Design the frame that finishes a titrator's screen opening and carries its 260 g touch display, at three times its weight (7.7 N) and under a finger's push; methanol may drip on the face, which tilts 26 degrees. Centred on the opening, and with depths from the case's outer face, the neighbours are a 160.6 x 113.8 mm opening in a 3 mm wall, a display glass of 165 x 100 x 6 mm with its front 5 mm down and a picture of 154.1 x 85.9 mm, and the display's board against the back of the glass, with four 3.2 mm holes on 140 x 107 mm centres. A foam seal 1.5 mm thick goes between frame and glass, and 1,500 frames are needed a year.

The frame has to cover the opening, hold the display and keep drips out. One injection moulding in PBT does all three, and its flange is bonded to the case. Bare ABS wouldn't stand up to the methanol: it can craze where it is under stress, and on the tilted face drips gather at the window's lower edge. PBT resists methanol at room temperature. It shrinks by about 1% more than ABS, which is 1.4 mm over the 140 mm between the bosses and more than the board's holes can take up. So the mould is cut to the PBT grade's own shrinkage, and the model below gives the finished sizes.

The glue is a two-part epoxy, which holds both PBT and the case's painted ABS once they are roughened and wiped clean. It has little to carry: 7.7 N on the flange's 2,200 mm² of overlap is less than 0.004 MPa.

The flange, 174 x 118 x 2 mm, overlaps the opening by 6.7 mm at the sides and 2.1 mm at top and bottom. A finger's push on the screen draws it tighter onto the case, so the bond isn't peeled.

The window starts at 156 x 88 mm and narrows by 2 degrees a side for the mould. At its foot it still clears the picture by at least 0.7 mm along each side. The collar round it goes 4 mm deep and stops 1 mm above the glass, which squeezes the foam by a third.

Four bosses, 11 mm long, set that gap: they end on the display's board, just behind the 6 mm glass. Their 2.4 mm pilot holes take self-tapping screws from behind, so no screw shows on the front.

CAD program (CadQuery, mm):

```python
"""Bezel, moulded in PBT; the sizes are those of the finished part."""

import cadquery as cq

DRAFT = 1
PILOT_D = 2.4
BEZEL = (174, 118)
BEZEL_T = 2
REVEAL = 4
WINDOW = (156, 88)
LCD = (165, 100, 6)
SCREEN_HOLES = (140, 107)
GASKET_GAP = 1


def corners(size):
    return [(i * size[0] / 2, j * size[1] / 2) for i in (-1, 1) for j in (-1, 1)]


def rounded_rect(width, height, radius):
    return cq.Sketch().rect(width, height).vertices().fillet(radius)


def bezel_window():
    return (
        cq.Workplane("XY", origin=(0, 0, BEZEL_T))
        .placeSketch(rounded_rect(*WINDOW, 2))
        .extrude(-BEZEL_T - REVEAL, taper=2)
    )


seat = REVEAL + GASKET_GAP + LCD[2]
bezel = (
    cq.Workplane("XY")
    .placeSketch(rounded_rect(*BEZEL, 6))
    .extrude(BEZEL_T, taper=3)
    .faces(">Z")
    .edges()
    .fillet(1)
)
collar = (
    cq.Workplane("XY")
    .placeSketch(rounded_rect(WINDOW[0] + 2 * BEZEL_T, WINDOW[1] + 2 * BEZEL_T, 4))
    .extrude(-REVEAL, taper=DRAFT)
)
bezel = bezel.union(collar).cut(bezel_window())

# bosses for the screen
boss = cq.Solid.makeCone(2.9, 3.1, seat, pnt=cq.Vector(0, 0, -seat))
pilot = cq.Solid.makeCone(PILOT_D / 2, PILOT_D / 2 - 0.12, seat, pnt=cq.Vector(0, 0, -seat))
screen_points = cq.Workplane("XY").pushPoints(corners(SCREEN_HOLES))
bezel = bezel.union(screen_points.eachpoint(lambda loc: boss.moved(loc)))
bezel = bezel.cut(screen_points.eachpoint(lambda loc: pilot.moved(loc)))

result = bezel
```
